An air-driven tube on the back of a finger curls it when inflated; this is the length over the middle joint. Measure y along its axis from the middle of the first of three holders. The holders are 7 mm long, stand at y 0, 15 and 30, and grip a diameter of 9.7 mm. The length before it ends in a 9.0 mm spigot reaching from y −2 to 2; the length after it starts with a 9.0 mm bore at y 28. Cloth lies 12 mm below the axis. Pressure runs from −50 to +110 kPa, and 100 kPa must push with at least 13 N. It bends 55° one way and 5° the other about a line 22 mm below its axis, for 100,000 strokes. The maker cannot process thermoplastic elastomers. 200,000 a year.

Bending 55° about a line 22 mm away lengthens the axis by 0.96 × 22 = 21 mm, while the holders leave only two gaps of 8 mm for anything that moves. I put four folds in each gap at a 2 mm pitch, so each opens by about 2.6 mm.

The folds run from 9.7 to 19 mm in diameter. The mean is 14 mm at mid-wall, so 100 kPa pushes with 15 N, and 2.5 mm stays clear above the cloth. Crests and roots are rounded, because a sharp fold would crack first.

A hollow shape with undercuts inside and out has to be blown, but these folds cannot be blown at their finished pitch of 2 mm. Each holds 160 mm³ of plastic, which over 2 mm is a section of 80 mm², and even a solid 9.7 mm rod has only 74 mm². So I have them blown at a 4.5 mm pitch, where a 9 mm parison with a 1.5 mm wall is enough; they are then pushed together to 2 mm while warm, and held so until cold. With eight folds, the mould is 20 mm longer than the finished part, which the model shows. LDPE at a mean 0.35 mm is the flexible grade open to this maker. I expect it to yield in these folds, so it must be cycled before tooling is released.

One end is a plain 9.0 mm socket and the other a 9.0 mm spigot with a tapered nose. The parison that fills the folds leaves a wall of 1.35 mm at the socket, and so a bore of only 7.0 mm; after trimming, the socket must be held in a 9.7 mm collet and bored out to 9.0 mm, 4 mm deep. Each joint overlaps by 4 mm inside a holder, where nothing flexes.

The model, in CadQuery:

```python
"""Bellows."""

import cadquery as cq

PITCH = 15  # from clip to clip
CLIP_L = 7
FOLD_D, BAND_D, FOLDS = 19, 9.7, 4  # folds in each group
BELLOWS_WALL = 0.35  # drawn even; a blown wall is thinner at the crests and thicker at bands and necks
BELLOWS_BORE = BAND_D - 2 * BELLOWS_WALL
FOLD_PITCH = (PITCH - CLIP_L) / FOLDS  # as finished: blown at 4.5 mm, pushed together while warm and held until cold
SPLICE_L = 4  # of the spigot by which one length is fused into the next


def bellows_body(wall=0, reach=0):
    """Along y from the middle of the holder behind it: its outside, or with a wall the room inside. The open ends run on by reach."""
    root, crest, spigot = (d / 2 - wall for d in (BAND_D, FOLD_D, BELLOWS_BORE))
    ridge = FOLD_PITCH / 4 + BELLOWS_WALL / 2 - wall
    valley = FOLD_PITCH / 2 - ridge
    lap, end = SPLICE_L / 2, 2 * PITCH

    profile = cq.Workplane("XY").moveTo(0, -lap - reach).lineTo(root, -lap - reach)
    for clip in (0, PITCH):
        y = clip + CLIP_L / 2
        profile = profile.lineTo(root, y).tangentArcPoint((root + valley, y + valley), relative=False)
        for k in range(FOLDS):
            # each fold is round at its root and its crest
            profile = (
                profile.lineTo(crest - ridge, y + valley)
                .threePointArc((crest, y + FOLD_PITCH / 2), (crest - ridge, y + FOLD_PITCH - valley))
                .lineTo(root + valley, y + FOLD_PITCH - valley)
            )
            y += FOLD_PITCH
            if k < FOLDS - 1:
                profile = profile.threePointArc((root, y), (root + valley, y + valley))
        profile = profile.tangentArcPoint((root, y), relative=False)

    profile = (
        profile.lineTo(root, end - lap - 0.5)
        .lineTo(spigot, end - lap)
        .lineTo(spigot, end + lap - 0.6)
        .lineTo(spigot - 0.3, end + lap)
    )
    if reach:
        profile = profile.lineTo(spigot - 0.3, end + lap + reach)
    return profile.lineTo(0, end + lap + reach).close().revolve(360, (0, 0, 0), (0, 1, 0))


result = bellows_body().cut(bellows_body(BELLOWS_WALL, 2))
```
